- Gives a guide collar a true seat on a welded mast.
- Datum: the centre of the collar's foot, on the mast plate's front.
- Behind it: a steel mast plate, 360 mm wide and 15 thick, which may warp in welding.
- In front: a cast collar with a flat foot, 300 mm wide and 85 high. Its reach can be made to suit the pad.
- Four M12 bolts pass through at ±115 mm across and ±22 up, and screw into the mast plate.
- The collar presses or pulls with 4 kN as a heavy lid hangs out on its column. When the lid is swung aside, the 4 kN act sideways, 165 mm in front of the mast plate.
- The seats of both collars must lie in one plane after welding.
- Indoors; 60 a year.

Facing the whole mast would mean cutting a tall plate to clean up two small areas. A raised pad limits the cut to the collar's own foot, so I make it the same 300 x 85 mm.

S235 plate welds to the mast without trouble. The blank is cut from plate and welded on; both pads are then faced and drilled in one set-up, which brings them into one plane whatever the welding did. The finished pad is 5 mm thick.

The holes are 13.5 mm, clear of the M12 bolts, so the threads lie in the mast plate only and pull the pad tight between collar and mast. They leave 13.7 mm of metal to the long edges. Pressure is no concern: 4 kN straight on, over some 25,000 mm², is under 0.2 MPa. Sideways, 4 kN at 160 mm from the pad's face gives 640,000 / (85 x 300² / 6) = 0.5 MPa at its ends.

The model, in OpenSCAD:

```openscad
// Collar pad. It lies flat, with the mast plate's front at z = 0: x runs across the mast, y up it and z toward the collar.

$fn = 96;

COLLAR_H = 85;
COLLAR_FOOT_W = 300;
PAD_T = 5;  // the pads of both collars, and of the ram that lifts the lid's column, are faced and drilled in one set-up after welding
COLLAR_BOLTS = [for (y = [-115, 115], z = [-22, 22]) [y, z]];  // here y is across the mast and z up it: the model's x and y
COLLAR_BOLT_HOLE = 13.5;
eps = 0.01;

module boss(d, z0, z1, at = [[0, 0]]) {
    for (p = at)
        translate([p[0], p[1], z0])
            cylinder(d = d, h = z1 - z0);
}

module bore(d, z0, z1, at = [[0, 0]]) {
    boss(d, z0 - eps, z1 + eps, at);
}

length = COLLAR_FOOT_W;
width = COLLAR_H;
hole = COLLAR_BOLT_HOLE;
places = COLLAR_BOLTS;

difference() {
    translate([-length / 2, -width / 2, 0])
        cube([length, width, PAD_T]);
    bore(hole, 0, PAD_T, places);
}
```
